An inductive switch, 8 mm square and 45 mm long, hangs under the roof of a 10 mm wide slot. Two M3 screws, 7 mm apart along the slot, pass up through it into the roof. It looks up at the end of a piston skirt, which nominally lies 0.05 mm below that roof. The gap from switch to skirt is nominally 0.33 mm, and it decides when a robot stops: the fitter sets it, at 1 bar of air, so that the signal drops once the skirt has risen by 0.08 mm.

Design the spacer that goes between switch and roof. Machining scatter differs from unit to unit, so the fitter needs a choice from 0.1 to 0.7 mm, in steps of a hundredth. He slides it in from the open end before the screws. It sees grease, damp air and 5 to 60 °C, and must not settle under the screws. One per unit, 400 a year.

Only the thickness matters, so the spacer is laser-cut from stainless shim stock, which comes rolled to thickness and won't rust or creep under the screws. The nominal is 0.33 + 0.05 = 0.38 mm; other thicknesses use the same outline. Shim stock isn't sold in every hundredth, so two leaves together make up a missing thickness, such as 0.4 + 0.03 = 0.43 mm.

It is as wide as the switch, 8 mm, and so slides freely in the 10 mm slot. At 15 mm long it leaves 2.3 mm of metal round both 3.4 mm holes, at the sides and at the ends. The corners are rounded to 1 mm.

The model, in CadQuery:

```python
"""Switch shim."""

import cadquery as cq

LEAD_IN = 1
CLEARANCE = {3: 3.4, 6: 6.6, 8: 9, 10: 11}
SENSOR_W = 8
SENSOR_HOLES = (25.5, 32.5)  # from its tip
SENSOR_SCREW = 3
SHIM_L, SHIM_T = 15, 0.38  # chosen from 0.1 to 0.7, to the hundredth, to set the switch point

hole_x = (SENSOR_HOLES[1] - SENSOR_HOLES[0]) / 2

result = (
    cq.Workplane("XY")
    .box(SHIM_L, SENSOR_W, SHIM_T, centered=(True, True, False))
    .edges("|Z")
    .fillet(LEAD_IN)
    .faces(">Z")
    .workplane(origin=(0, 0, 0))
    .pushPoints([(-hole_x, 0), (hole_x, 0)])
    .hole(CLEARANCE[SENSOR_SCREW])
)
```
